A hydraulic motor sticks out of the side of a flail mower, on the side that brushes along banks, trunks and stones. Design its protection. 40 a year.

Datum is the motor's axis on the outer face of the side plate: x rearward, y down, z outward. The motor is 84 mm wide, reaches from y -44 to 66 and stands 92 mm out. Its flange spans x ±65. Two hoses leave upward from its top. The plate has M8 threads at (-190, -102), (-190, -42), (125, -47) and (125, -7). A grease nipple at (-54, 25) must be reached with a gun while your piece is on.

Stay within 120 mm of the plate, and above a skid that begins at y 79. The mower travels toward -x. Grass must not pack round the motor, which gets warm.

I make it a folded hat in 4 mm S355: laser-cut, four bends, powder-coated. That stands up to knocks from trunks and needs no welding.

The outer face is 105 mm from the plate, so its inside clears the motor's end by 9 mm. Toward the direction of travel the wall is a ramp, leaning back at about 66° to the plate, so that stems and stones slide off. It and the outer face behind it run from y -122 down to y 70. A ramp that ended at y -22, just below the front screws, would leave the motor's lower 88 mm open to the front, and stems and stones could run in behind the outer face and strike it. The front foot goes down with the ramp, so that a knock low on the ramp is borne by the plate. The rear wall stands square to the plate, 28 mm inside clear of the flange.

Top and bottom stay open. The hoses leave upward, cut grass falls out below, and air passes over the motor. The lower edge is at y 70, 4 mm beyond the motor and 9 mm above the skid's y 79, which leaves room for a skid whose nose rises. The front foot is 192 mm high at its bend and tapers forward, for the same reason. Behind the motor the outline narrows to a foot 70 mm high. Each foot has two 9 mm holes for the plate's threads.

A 20 mm hole over the nipple lets the grease gun in. Cut edges are broken by 0.3 mm.

The model, in FreeCAD:

```python
"""Motor guard. x runs rearward, y down and z outward from the plate's outer face; the motor's axis is at x -602, y 607.
ROTOR_Z and the second numbers of GUARD_SCREWS count upward."""

import math
import FreeCAD as App
import Part
from FreeCAD import Vector

SHEET = 4
BEND_R = 5
EDGE_BREAK = 0.3  # on the cut edges that hands meet, which are brushed
CLEAR = {6: 6.6, 8: 9, 10: 11, 12: 13, 16: 17.5}
ROTOR_Y = -602
ROTOR_Z = -607
GREASE_R = 60
GREASE_TURN = 205
GUARD_OUT, GUARD_SCREWS = 105, [(-792, -505), (-792, -565), (-477, -560), (-477, -600)]


def polar(at, length, angle):
    return at[0] + length * math.cos(math.radians(angle)), at[1] + length * math.sin(math.radians(angle))


ROTOR_AT = (ROTOR_Y, ROTOR_Z)
BEARING_NIPPLES = [polar(ROTOR_AT, GREASE_R, GREASE_TURN), ROTOR_AT]


def outline(*nodes):
    """A face in XY, anticlockwise through corners (x, y) and rounded corners (x, y, r)."""
    points = [Vector(node[0], node[1], 0) for node in nodes]
    stops = []
    for k, node in enumerate(nodes):
        corner = points[k]
        if len(node) == 3:
            r = node[2]
            back = (points[k - 1] - corner).normalize()
            ahead = (points[(k + 1) % len(points)] - corner).normalize()
            half = back.getAngle(ahead) / 2
            inward = (back + ahead).normalize()
            setback = r / math.tan(half)
            stops.append([corner + back * setback, corner + inward * (r / math.sin(half) - r), corner + ahead * setback])
        else:
            stops.append([corner])
    edges = []
    for stop, following in zip(stops, stops[1:] + stops[:1]):
        if len(stop) == 3:
            edges.append(Part.Arc(*stop).toShape())
        edges.append(Part.LineSegment(stop[-1], following[0]).toShape())
    return Part.Face(Part.Wire(edges))


def folded(corners):
    """The section of a bent sheet: one face runs through the corners, and the metal lies to the right of that way."""
    heads = [math.degrees(math.atan2(b[1] - a[1], b[0] - a[0])) for a, b in zip(corners, corners[1:])]
    face, back = [corners[0]], [polar(corners[0], SHEET, heads[0] - 90)]
    for corner, before, after in zip(corners[1:], heads, heads[1:]):
        turn = (after - before + 180) % 360 - 180
        face.append((*corner, BEND_R + SHEET * (turn < 0)))
        back.append((*polar(corner, SHEET / math.cos(math.radians(turn / 2)), before + turn / 2 - 90), BEND_R + SHEET * (turn > 0)))
    return outline(*back, polar(corners[-1], SHEET, heads[-1] - 90), corners[-1], *face[::-1])


def cut_edges(sheet):
    """The edges that the cut leaves on a folded sheet: all but those where a bend or a round runs out."""
    def sharp(edge):
        middle = edge.valueAt((edge.FirstParameter + edge.LastParameter) / 2)
        sides = [face for face in sheet.Faces if any(edge.isSame(e) for e in face.Edges)]
        one_side, other = (face.normalAt(*face.Surface.parameter(middle)) for face in sides)
        return math.degrees(one_side.getAngle(other)) > 1
    return [edge for edge in sheet.Edges if sharp(edge)]


GUARD_SECTION = [(-811, SHEET), (-774, SHEET), (-730, GUARD_OUT), (-505, GUARD_OUT), (-505, SHEET), (-464, SHEET)]
brushed = True

section = folded(GUARD_SECTION)
section.rotate(Vector(0, 0, 0), Vector(1, 0, 0), 90)  # upright, in XZ
section.translate(Vector(0, 470 + 240, 0))
guard = section.extrude(Vector(0, -240, 0))
blank = outline((-820, 485), (-715, 485), (-600, 500, 40), (-525, 545), (-460, 545), (-460, 615), (-525, 615), (-560, 677, 20), (-780, 677), (-820, 585))
guard = guard.common(blank.extrude(Vector(0, 0, GUARD_OUT + 1))).Solids[0]  # the ramp covers the motor's whole height
if brushed:
    guard = guard.makeChamfer(EDGE_BREAK, cut_edges(guard))
holes = [Part.makeCylinder(CLEAR[8] / 2, SHEET, Vector(y, -z, 0)) for y, z in GUARD_SCREWS]
holes.append(Part.makeCylinder(20 / 2, SHEET, Vector(BEARING_NIPPLES[0][0], -BEARING_NIPPLES[0][1], GUARD_OUT - SHEET)))  # for the grease gun
guard = guard.cut(holes).removeSplitter()

result = guard
Part.show(result)
```
